- One number wheel of a luggage padlock. A thumb turns it, and it turns a code sleeve inside it.
- Datum: the dial's axis and the middle of its slot in the body; plus is toward the key end.
- The slot is 4.8 mm wide at its narrowest. The body is 14 mm thick around the axis.
- The sleeve is 8.2 mm across. Its five teeth reach a radius of 5.2 mm, are 1.3 mm wide and lie from -0.2 to +1.0 mm.
- To change the code, the sleeve slides 1.9 mm toward minus. Its teeth must then be free, and must mesh again at any of ten numbers.
- A spring nose of 1.4 mm radius holds each number. Its tip rests 7.8 mm from the axis.
- Turning force: 1 to 3 N at the rim.
- Sweat, rain and salt air. Three a lock, 600,000 a year.

Ten numbers mean a step of 36 degrees, so the rim has ten grooves and the inside ten spaces for the sleeve's five teeth. The sleeve can mesh again at every number.

At 16 mm across, the dial stands 1 mm out of each face of the body, and the numbers follow each other every 5 mm round the rim. The grooves are 0.3 mm deep with a radius of 1.05 mm. That is tighter than the spring's nose, which therefore sits on both edges without rattling.

The dial is 4.2 mm wide, 0.3 mm clear of the slot on each side. Its 8.4 mm bore runs on the sleeve. The tooth spaces are 1.5 mm wide and open toward minus, where the sleeve withdraws; a 1 mm web closes the other side.

It is die cast in zinc and chromed against sweat. Teeth, grooves and hollow all run along the axis, so two mould halves form them.

CAD program (OpenSCAD, mm):

```openscad
/*
Dial. Ten faces parted by grooves, which are the dial's ticks and take the detent; the numbers are left off.

Its origin lies on the axis, on the face toward the key end, 2.1 mm to the plus side of the datum; z runs toward minus.
*/

$fn = 96;
eps = 0.01;

DRAFT = 1;
PLAY = 0.1;
DIAL_R = 8;
DIAL_W = 4.2;
DIAL_EDGE = 0.3;
DIGITS = 10;
GROOVE_R = 1.05;
GROOVE_DEPTH = 0.3;
DIAL_RIM = 1.1;
DIAL_WEB = 1;
SLEEVE_R = 4.1;
SLEEVE_BORE_R = 3.4;
TOOTH_R = 5.2;
TOOTH_W = 1.3;
TOOTH_L = 1.2;

function lean(height, angle) = height * tan(angle);

rim = DIAL_R - DIAL_RIM;
bore = SLEEVE_R + PLAY;
hub = DIAL_WEB + PLAY + TOOTH_L;

module dial() {
    rotate_extrude()
        polygon([
            [bore, 0],
            [DIAL_R - DIAL_EDGE, 0],
            [DIAL_R, DIAL_EDGE],
            [DIAL_R, DIAL_W - DIAL_EDGE],
            [DIAL_R - DIAL_EDGE, DIAL_W],
            [rim, DIAL_W],
            [rim - lean(DIAL_W - DIAL_WEB, 2 * DRAFT), DIAL_WEB],
            [TOOTH_R, DIAL_WEB],
            [TOOTH_R, hub],
            [bore, hub]
        ]);
}

module grooves() {
    for (i = [0 : DIGITS - 1])
        rotate(i * 360 / DIGITS)
            translate([DIAL_R - GROOVE_DEPTH + GROOVE_R, 0, -eps])
                cylinder(r = GROOVE_R, h = DIAL_W + 2 * eps);
}

// Ten spaces for the sleeve's teeth
space_l = TOOTH_R - SLEEVE_BORE_R;

module spaces() {
    for (i = [0 : DIGITS - 1])
        rotate(i * 360 / DIGITS)
            translate([TOOTH_R + PLAY - space_l, -TOOTH_W / 2 - PLAY, DIAL_WEB])
                cube([space_l, TOOTH_W + 2 * PLAY, DIAL_W]);
}

difference() {
    dial();
    grooves();
    spaces();
}
```
